The brush head of our solar cleaning robot hangs on the vehicle's front wall. You design the bracket on the right; 300 a year.

Coordinates: x forward from the wall, y outward from the vehicle's middle, z up from the glass.

- Wall: three M6 threads at y 103, z 59, 82 and 105.
- Pivot: an M6 shoulder screw along y, at x 36, z 78. The head's arm hangs on it, with its inner face at y 125 and its outer face at y 135.
- The arm carries a spring plunger with an 8 mm pin, at x 41, z 56 when level. The pin must run free while the head swings from 8 degrees below level, and must stop it at 12 degrees above.

At the pivot, expect 49 N down with 141 N forward, or 290 N rearward if the brush hits something solid. It works in rain and spray, and the arm rubs past it at every removal.

The wall and the arm lie at right angles, so one fold does the job: a foot on the wall and a web with its outer face at y 124, 1 mm inside the arm. I use 3 mm stainless 304, laser-cut, since paint would be rubbed off.

The foot is 73 high with three 6.6 holes. A forward pull of 141 N acts 27 mm outside the screws, which is 3.8 N m; on the 53 x 3 left beside the holes that is 48 MPa. A rearward push of 290 N acts 13 mm outside the foot's flat, which is again 3.8 N m, on the full 73 x 3: 35 MPa.

The web reaches 59 mm forward and slopes down from the top, so it braces the pivot like a gusset. The pivot hole is 6.2.

The plunger's pin runs in a curved slot about the pivot, 8.6 wide, so it has 0.3 a side and carries nothing in work. The slot's front end stops the lift at 12 degrees.

The model, in build123d:

```python
"""Right head bracket. Here x runs rearward and the wall's face lies at x = -77; y and z are the brief's."""

import math
from build123d import *

CLEAR = {3: 3.4, 4: 4.5, 5: 5.5, 6: 6.6, 8: 9.0}
FRONT = -77
HALF = 137.5
BRACKET_T, BRACKET_BEND, BRACKET_IN, BRACKET_OUT, BRACKET_Z = 3, 4, 92, 124, (45, 118)
BRACKET_TIP, BRACKET_SCREW_Y, BRACKET_SCREW_Z = (-136, 74), 103, (59, 82, 105)
HEAD_PIVOT = (-113, 78)
HEAD_PIN = (-118, 56)
HEAD_PIN_D = 8
HEAD_DROP, HEAD_LIFT, PIN_PLAY = 8, 12, 0.3  # the plunger's slot: degrees below and above level, play a side
CUT = Mode.SUBTRACT


def at(origin, z=(0, 0, 1), x=None):
    """The place whose Z axis points along z."""
    return Plane(origin, x_dir=x or ((0, 1, 0) if abs(z[0]) > 0.5 else (1, 0, 0)), z_dir=z).location


class Rod(BasePartObject):
    """A cylinder along Z from z0 to z1."""

    def __init__(self, d, z0, z1, mode=Mode.ADD):
        super().__init__(Solid.make_cylinder(d / 2, abs(z1 - z0), Plane.XY.offset(min(z0, z1))), mode=mode)


def outline(*corners):
    """A face through corners (x, y), or (x, y, radius) where they are rounded."""
    face = Face(Wire.make_polygon([c[:2] for c in corners]))
    for c in corners:
        if len(c) > 2:
            face = face.fillet_2d(c[2], [face.vertices().sort_by_distance((*c[:2], 0))[0]])
    return face if face.normal_at().Z > 0 else -face


def strip(points, t, r):
    """The section of bent sheet: points follow one face, the metal lies on their left, r is the inside radius."""
    path = [Vector(*p) for p in points]
    ways = [(b - a).normalized() for a, b in zip(path, path[1:])]
    near, far = [], []
    for p, a, b in zip(path, [ways[0], *ways], [*ways, ways[-1]]):
        q = p + Vector(-a.Y - b.Y, a.X + b.X) * (t / (1 + a.dot(b)))
        turn = a.cross(b).Z
        near.append((p.X, p.Y, r + t * (turn > 0))[:3 if abs(turn) > 1e-6 else 2])
        far.append((q.X, q.Y, r + t * (turn < 0))[:3 if abs(turn) > 1e-6 else 2])
    return outline(*near, *far[::-1])


side = 1

low, top = BRACKET_Z
arm = Vector(HEAD_PIN) - Vector(HEAD_PIVOT)
level, spare = math.degrees(math.atan2(arm.Y, arm.X)), math.degrees(PIN_PLAY / arm.length)
with BuildPart() as p:
    extrude(Plane.XY.offset(low) * strip([(FRONT, BRACKET_IN), (FRONT, BRACKET_OUT), (BRACKET_TIP[0], BRACKET_OUT)], BRACKET_T, BRACKET_BEND), top - low)
    web = outline((FRONT, low), (FRONT, top), (FRONT - 10, top, 4), (*BRACKET_TIP, 10), (BRACKET_TIP[0], low, 6))
    extrude(Plane.XZ * web, -HALF, mode=Mode.INTERSECT)
    fillet(p.edges().filter_by(Axis.X).group_by(Axis.Y)[0], 5)
    with Locations(*[at((FRONT, BRACKET_SCREW_Y, z), (-1, 0, 0)) for z in BRACKET_SCREW_Z]):
        Rod(CLEAR[6], 0, BRACKET_T, CUT)
    with BuildSketch(Plane.XZ.offset(-BRACKET_OUT)):
        with BuildLine(mode=Mode.PRIVATE):
            swing = CenterArc(HEAD_PIVOT, arm.length, level - HEAD_LIFT + spare, HEAD_LIFT + HEAD_DROP - spare)
        SlotArc(swing, HEAD_PIN_D + 2 * PIN_PLAY)
        with Locations(HEAD_PIVOT):
            Circle(6.2 / 2)
    extrude(amount=BRACKET_T, mode=CUT)
    if side < 0:
        mirror(about=Plane.XZ, mode=Mode.REPLACE)

result = p.part
```
